When power fails, a spring lifts this part 2.2 mm into the path of a spinning brake star. A solenoid pushes it back down. Heights below are for the pushed-down state, from the top of the guide bush, z = 0.

- Bush: bore Ø4, z = −6 to 0.
- Lifting spring: stands on the bush, Ø5.5 outside, Ø4.8 inside, 3 long when down.
- Star: z = 5.5 to 7. Its arm tips pass 2.4 mm from the part's axis. Down, the part must clear them; up, it must stop them.
- Solenoid nose: bore Ø4.2, z = 14.5 to 19.5.
- Plunger: its face is at 19.5, with a hole Ø3 × 4.5 above it, to be pressed on.

An arm strikes sideways with an estimated 550 N, still to be tested. The part must never leave its bush. Each robot uses six, so 15,000 a year.

One collar does two jobs: it takes the spring from below, and it catches the star. It is Ø7.5 × 2. Down, it lies 0.5 mm under the star, and the Ø4 neck above it clears the tips by 0.4 mm. Raised, it covers the star's full thickness and overlaps the tips by 1.35 mm.

The foot is Ø3.95 and long enough to keep 3 mm of full diameter in the bush when raised. The neck runs in the solenoid's nose, so the blow is carried at both ends. Over the 14.5 mm between them, 550 N bends the pin to about 280 MPa beside the collar. Hardened 420 stainless steel bears that well, and fillets of 0.4 mm ease both roots.

A thin pin with a wide collar wastes bar when turned. At 15,000 a year it is headed, hardened and ground. The top steps down to Ø3.015 for the press fit in the plunger.

CAD program (FreeCAD, mm):

```python
"""Brake pin."""

import FreeCAD as App
import Part
from FreeCAD import Vector

TIGHT = 0.015
PIN_D = 4
PIN_STEM = 3
PIN_COLLAR = 7.5
PIN_FILLET = 0.4
BUSH_TOP = 1
SPRING_FITTED = 3

seat = BUSH_TOP + SPRING_FITTED


def brake_pin_profile():
    """z from 1 below the top of the bush, with the pin pushed down clear of the star. Raised, 3 of its foot stay in the bush."""
    foot, neck, stem, collar = PIN_D / 2 - 0.025, PIN_D / 2, (PIN_STEM + TIGHT) / 2, PIN_COLLAR / 2
    return [(0, -4.5), (foot - 0.3, -4.5), (foot, -4.5 + 0.3), (foot, seat), (collar, seat), (collar, seat + 2),
        (neck, seat + 2), (neck, 20.5), (stem, 20.5), (stem, 25 - 0.3), (stem - 0.3, 25), (0, 25)]


points = [Vector(r, 0, z) for r, z in brake_pin_profile()]
section = Part.Face(Part.makePolygon(points + points[:1]))
pin = section.revolve(Vector(0, 0, 0), Vector(0, 0, 1), 360)

# the inner circles on both sides of the collar
roots = [e for e in pin.Edges
    if isinstance(e.Curve, Part.Circle)
    and seat - 0.1 < e.Curve.Center.z < seat + 2.1
    and e.Curve.Radius < PIN_COLLAR / 2 - 0.1]
pin = pin.makeFillet(PIN_FILLET, roots)

result = pin
Part.show(result)
```
